Two of these uprights hold the tilting camera of a racing quadcopter, one on each side; 4,000 are needed a year.

Datum: x forward from the frame's centre, height from the bottom plate's upper face.

- The deck's underside is at 36 ±0.03 mm. Tightening it should clamp the part by 0.02 to 0.14 mm.
- Slots to locate in: below, 6.1 x 2.2 mm at x = 35; above, 5.1 x 2.2 mm at x = 33.5. Both floor and deck are 2 mm thick, and nothing may stand above the deck.
- Camera pivot: M2 screw at x = 38, height 18.5 mm.
- Camera lock: M2 screw 9.2 mm behind the pivot, level at zero tilt. The lens tilts up by 45 degrees.
- Deck posts in front begin at x = 42. Behind, circuit boards end at x = 18, and a clamp plate 4 to 6 mm up ends at x = 27.2.
- It must not go in upside down.

Everything here lies in one plane, so a flat plate does it: 2 mm carbon-epoxy sheet, picked to 0.1 mm for the 2.2 mm slots and routed in one set-up.

The shoulders are 36.08 mm apart, held to ±0.03 mm, which gives the clamping asked for. Tabs 6 mm long below and 5 mm above have 0.1 mm of play along the slot. They differ in length and position, so the plate fits one way up only. They are 1.7 mm high and stay below the deck's top. Round reliefs at their roots let the shoulders seat flat.

The plate's straight edges are at x = 28.5, which clears the clamp plate by 1.3 mm, and at x = 41, 1 mm short of where the posts begin. The pivot hole is 2.2 mm. The lock slot follows a 9.2 mm radius from 116 to 260 degrees, and 45 degrees of tilt needs only 180 to 225. Behind it the edge bulges to 12 mm radius, which keeps 1.7 mm of rim round the slot.

CAD program (build123d, mm):

```python
"""Camera plate: x as in the brief, y up from the middle of its height, which is 18 mm above the bottom plate's upper face."""

import math
from build123d import *

PLATE_T = 2  # sheet holds 0.2 either way (the camera plates' is picked to 0.1), routed edges 0.1, sizes of tabs and their slots 0.05
POST_L = 36
CAMERA_SCREW_D = 2.2
CHEEK_FROM, CHEEK_TO = 28.5, 41
PIVOT_X, PIVOT_H = 38, 18.5  # above the bottom plate: a camera 28 high that reaches 12 behind its pivot tilts clear of it
TILT_R, TILT_SLOT = 9.2, (116, 260)  # radius and end angles of the locking screw's arc
BULGE_R, BULGE_BLEND_R = 12, 20
CHEEK_NIP = 0.08  # taller than the standoffs, so that the front screws clamp its shoulders between bottom plate and deck
TOP_TAB, BOTTOM_TAB = (33.5, 5), (35, 6)  # middle and length, unlike so that the plate fits one way only
TAB_H, TAB_LEAD_IN = 1.7, 0.4
RELIEF_R = 0.85  # beside each tab's root, where a routed corner would otherwise stay round and hold the shoulder off
CHEEK_H = POST_L + CHEEK_NIP
PIVOT = (PIVOT_X, PIVOT_H - POST_L / 2)

with BuildPart() as plate:
    with BuildSketch() as blank:
        with Locations(PIVOT):
            Circle(BULGE_R)
        split(bisect_by=Plane.YZ.offset(PIVOT_X), keep=Keep.BOTTOM)
        with Locations(((CHEEK_FROM + CHEEK_TO) / 2, 0)):
            Rectangle(CHEEK_TO - CHEEK_FROM, CHEEK_H)
        fillet([v for v in blank.vertices() if math.isclose(v.X, CHEEK_FROM) and abs(v.Y) < BULGE_R], BULGE_BLEND_R)
        for side, (middle, length) in ((1, TOP_TAB), (-1, BOTTOM_TAB)):
            with Locations((middle, side * CHEEK_H / 2)):
                Rectangle(length, 2 * TAB_H)
                with GridLocations(length + 2 * RELIEF_R, 0, 2, 1):
                    Circle(RELIEF_R, mode=Mode.SUBTRACT)
        tab_ends = blank.vertices().group_by(Axis.Y)
        chamfer(tab_ends[0] + tab_ends[-1], TAB_LEAD_IN)
    extrude(amount=PLATE_T)
    with BuildSketch():
        with BuildLine(mode=Mode.PRIVATE):
            tilt = CenterArc(PIVOT, TILT_R, TILT_SLOT[0], TILT_SLOT[1] - TILT_SLOT[0])
        SlotArc(tilt, CAMERA_SCREW_D)
    extrude(amount=PLATE_T, mode=Mode.SUBTRACT)
    with Locations(PIVOT):
        Hole(CAMERA_SCREW_D / 2)

result = plate.part
```
